The case of an operator's terminal on a laboratory instrument, open at both ends until flat end plates are screwed on. Datum: the middle of its front face; x right, y up the face.
- Panel with film: 110.6 by 95.6 mm, 2.5 thick together. It slides in from one end and is held by its upper and lower edges.
- A circuit board fixed to the panel, from y -41 to 46 and up to 19.3 mm behind the front, slides in with it. Screw ends with nuts stand out behind it, down to 22.1 mm, the upper ones at y 42.5.
- A ribbon loop behind the board needs depth down to 41 mm.
- The ribbon enters from below at x -12, 29 mm behind the front; with its plug it needs an opening of 22 by 7 mm.
- A trimmer at x -24, y -10.25 is set from behind with a small screwdriver.
- At most 115 wide, 110 high and 50 deep. 400 a year.

Everything that holds the panel runs straight from end to end, so the case is a length of extrusion in 6063-T6: 111 mm each, 44 m a year.

The section is 100 by 44 mm with 2 mm walls. Lips 1.2 mm thick stand in front of a groove 2.8 mm wide, which gives panel and film 0.3 mm of play. A rib behind closes the groove, so the panel needs no screws of its own.

Four bosses, 7 mm square, run along inside and take M3 threads 10 mm deep at each end for the end plates. The upper ones begin 23.5 mm behind the front, 1.4 mm clear of the board's screw ends. The lower ones stop 1 mm below the board's edge, so it slides past. They also leave 13.5 mm free between them, at 22.5 to 36 mm depth, and the ribbon's slot is milled through the wall there. A 6 mm hole in the back reaches the trimmer.

The model, in CadQuery:

```python
"""Terminal body."""

import cadquery as cq

SIDES = (-1, 1)
RIBBON_WAY = 11
RIBBON_SLOT = 7
TERMINAL_X = 55.5
TERMINAL_H = 50
TERMINAL_D = 44
TERMINAL_WALL = 2
BEZEL_H = 46.5
BEZEL_T = 1.2
SLOT_W = 2.8
TERMINAL_SCREWS, TERMINAL_BOSS = [(-45.5, -19), (-45.5, -39.5), (45.5, -27), (45.5, -39.5)], 7
TERMINAL_WAY = (-12, -29)
TRIMMER = (-24, -10.25)


def about(half, middle=0):
    return (middle - half, middle + half)


def size(span):
    return abs(span[1] - span[0])


def pad(us, vs):
    """A block over the terminal's whole length, from span to span in y and z."""
    middle = (0, sum(us) / 2, sum(vs) / 2)
    return cq.Workplane("XY", origin=middle).box(2 * TERMINAL_X, size(us), size(vs))


def terminal_profile():
    """Panel and overlay slide in behind its lips."""
    inside = TERMINAL_H - TERMINAL_WALL
    bosses = (
        cq.Workplane("YZ")
        .pushPoints(TERMINAL_SCREWS)
        .box(TERMINAL_BOSS, TERMINAL_BOSS, 2 * TERMINAL_X)
    )
    return (
        pad(about(TERMINAL_H), (-TERMINAL_D, 0))
        .cut(pad(about(BEZEL_H), (TERMINAL_WALL - TERMINAL_D, 0)))
        .cut(pad(about(inside), (-BEZEL_T - SLOT_W, -BEZEL_T)))
        .cut(pad(about(inside), (TERMINAL_WALL - TERMINAL_D, -BEZEL_T - SLOT_W - TERMINAL_WALL)))
        .union(bosses)
    )


ribbon_slot = (
    cq.Workplane("XZ", origin=(0, TERMINAL_WALL - TERMINAL_H, 0))
    .center(*TERMINAL_WAY)
    .slot2D(2 * RIBBON_WAY, RIBBON_SLOT)
    .extrude(TERMINAL_WALL)
)
# to set the display's contrast
trimmer_hole = (
    cq.Workplane("XY", origin=(0, 0, -TERMINAL_D))
    .center(*TRIMMER)
    .circle(6 / 2)
    .extrude(TERMINAL_WALL)
)

body = terminal_profile().cut(ribbon_slot).cut(trimmer_hole)
for s in SIDES:
    screw_holes = (
        cq.Workplane("YZ", origin=(s * TERMINAL_X, 0, 0))
        .pushPoints(TERMINAL_SCREWS)
        .circle(3 / 2)
        .extrude(-s * 10)
    )
    body = body.cut(screw_holes)

result = body
```
